- Holds one camshaft bearing in the side of an oil-filled housing and lets the fitter shift the camshaft sideways by at least 0.3 mm each way. Two sleeves must be set to the same amount.
- Datum: the housing's outer face, + outwards.
- Housing bore Ø68 H7, 27 deep, its axis 1 mm above the camshaft's. Four M6 threads on Ø83, at 45° to the vertical.
- Bearing cup Ø55, 13 wide, its back at −13.
- A screwed retainer presses on that back: Ø55 nose with an O-ring from −13 to −3, then M60 × 1.5. It must be lockable.
- The flange has to fit within Ø100, and a spanner needs room before a plate at +25.
- Thrust along the camshaft is up to 1.95 kN, passed on by the retainer.
- 1,200 a year.

An offset bore turns rotation into a fine shift. With 1 mm of eccentricity, slots that allow 20° each way give sin 20° = 0.34 mm, and near the middle 1.5° moves the shaft only 0.026 mm. Marks every 5° on the rim let both sleeves be set alike, and two 5.2 mm holes take a tommy bar.

The offset costs wall on one side. At the thread relief 2.7 mm remains, and 4 mm under the O-ring groove. The M60 thread lies mostly within the 10 mm flange, so the retainer's thrust passes straight to the four screws, about 0.5 kN each. A radial M5 screw through the flange locks the retainer.

C45 is strong enough unhardened. The bore and thread are turned first, then the outside in offset jaws, so the jaws set the eccentricity. The curved slots are milled and the rim drilled.

CAD program (CadQuery, mm):

```python
"""Eccentric sleeve."""

import math

import cadquery as cq

SLIP = 0.03  # under size: pilot or sliding seat
CLEAR = {3: 3.4, 4: 4.5, 5: 5.5, 6: 6.6, 8: 9, 10: 11}  # ISO 273
O_DEPTH = 1.5
O_WIDTH = 2.8
CAM_BEARING = (30, 55, 17)  # ISO 355 32006
CAM_BOX = 170
CONE_X = 55
SLEEVE_D, SLEEVE_IN, SLEEVE_FLANGE_D, SLEEVE_FLANGE = 68, 58, 97, 10
SLEEVE_CIRCLE, SLEEVE_SWING, ECCENTRIC, TOMMY_HOLE = 83, 40, 1, (5.2, 10)  # the centres can be set 0.34 each way
SLEEVE_MARK, MARK_STEP = (2, 1), 5  # the scale by which both sleeves are set alike: across and deep, degrees apart
RETAINER_THREAD, RETAINER_NOSE, THREAD_RELIEF = 60, 10, 3  # M60x1.5
RETAINER_LOCK = (5, 16)
CUP_X = CONE_X + CAM_BEARING[2]


def between(count):
    """Evenly spaced angles that straddle the x axis."""
    return [360 * (k + 0.5) / count for k in range(count)]


def polar(r, angle):
    a = math.radians(angle)
    return r * math.cos(a), r * math.sin(a)


def drill(body, angles, d, depth):
    """Holes from the rim of the flange toward the z axis."""
    hole = cq.Workplane("YZ", origin=(SLEEVE_FLANGE_D / 2, 0, SLEEVE_FLANGE / 2)).circle(d / 2).extrude(-depth)
    for angle in angles:
        body = body.cut(hole.rotate((0, 0, 0), (0, 0, 1), angle))
    return body


SLEEVE_RING_AT = SLEEVE_IN + 6 - CAM_BOX / 2
SLEEVE_MARKS = [180 + a for a in range(-SLEEVE_SWING // 2, SLEEVE_SWING // 2 + 1, MARK_STEP) if a]

inner, thread_from = SLEEVE_IN - CAM_BOX / 2, CUP_X + RETAINER_NOSE - CAM_BOX / 2

# body, with its O-ring groove
pilot_r, flange_r = (SLEEVE_D - SLIP) / 2, SLEEVE_FLANGE_D / 2
floor_r = SLEEVE_D / 2 - O_DEPTH
ring_from, ring_to = SLEEVE_RING_AT - O_WIDTH / 2, SLEEVE_RING_AT + O_WIDTH / 2
sleeve = (
    cq.Workplane("XZ")
    .polyline([
        (0, inner), (pilot_r - 1, inner), (pilot_r, inner + 1),
        (pilot_r, ring_from), (floor_r, ring_from), (floor_r, ring_to), (pilot_r, ring_to),
        (pilot_r, 0), (flange_r, 0), (flange_r, SLEEVE_FLANGE - 0.5), (flange_r - 0.5, SLEEVE_FLANGE),
        (0, SLEEVE_FLANGE),
    ])
    .close()
    .revolve(360, (0, 0), (0, 1))
)

# eccentric bore, with the thread and its relief
cup_r, thread_r = CAM_BEARING[1] / 2, RETAINER_THREAD / 2
relief_r, relief_from = thread_r + 0.25, thread_from - THREAD_RELIEF
bore = (
    cq.Workplane("XZ", origin=(ECCENTRIC, 0, 0))
    .polyline([
        (0, inner), (cup_r, inner), (cup_r, relief_from - 0.7), (cup_r + 0.7, relief_from),
        (relief_r, relief_from), (relief_r, thread_from), (thread_r, thread_from),
        (thread_r, SLEEVE_FLANGE), (0, SLEEVE_FLANGE),
    ])
    .close()
    .revolve(360, (0, 0), (0, 1))
)
sleeve = sleeve.cut(bore)

# curved slots for the flange screws
slot_r, half_width, swing = SLEEVE_CIRCLE / 2, CLEAR[6] / 2, SLEEVE_SWING / 2
end_x, end_y = polar(slot_r, swing)
tip_x, tip_y = polar(half_width, swing + 90)
slot = (
    cq.Workplane("XY")
    .moveTo(*polar(slot_r + half_width, -swing))
    .threePointArc((slot_r + half_width, 0), polar(slot_r + half_width, swing))
    .threePointArc((end_x + tip_x, end_y + tip_y), polar(slot_r - half_width, swing))
    .threePointArc((slot_r - half_width, 0), polar(slot_r - half_width, -swing))
    .threePointArc((end_x + tip_x, -end_y - tip_y), polar(slot_r + half_width, -swing))
    .close()
    .extrude(SLEEVE_FLANGE)
)
for angle in between(4):
    sleeve = sleeve.cut(slot.rotate((0, 0, 0), (0, 0, 1), angle))

sleeve = drill(sleeve, (90, 270), *TOMMY_HOLE)  # for the bar that turns it
sleeve = drill(sleeve, SLEEVE_MARKS, *SLEEVE_MARK)
sleeve = drill(sleeve, [180], RETAINER_LOCK[0], (SLEEVE_FLANGE_D - CAM_BEARING[1]) / 2)  # M5, locks the retainer

result = sleeve
```
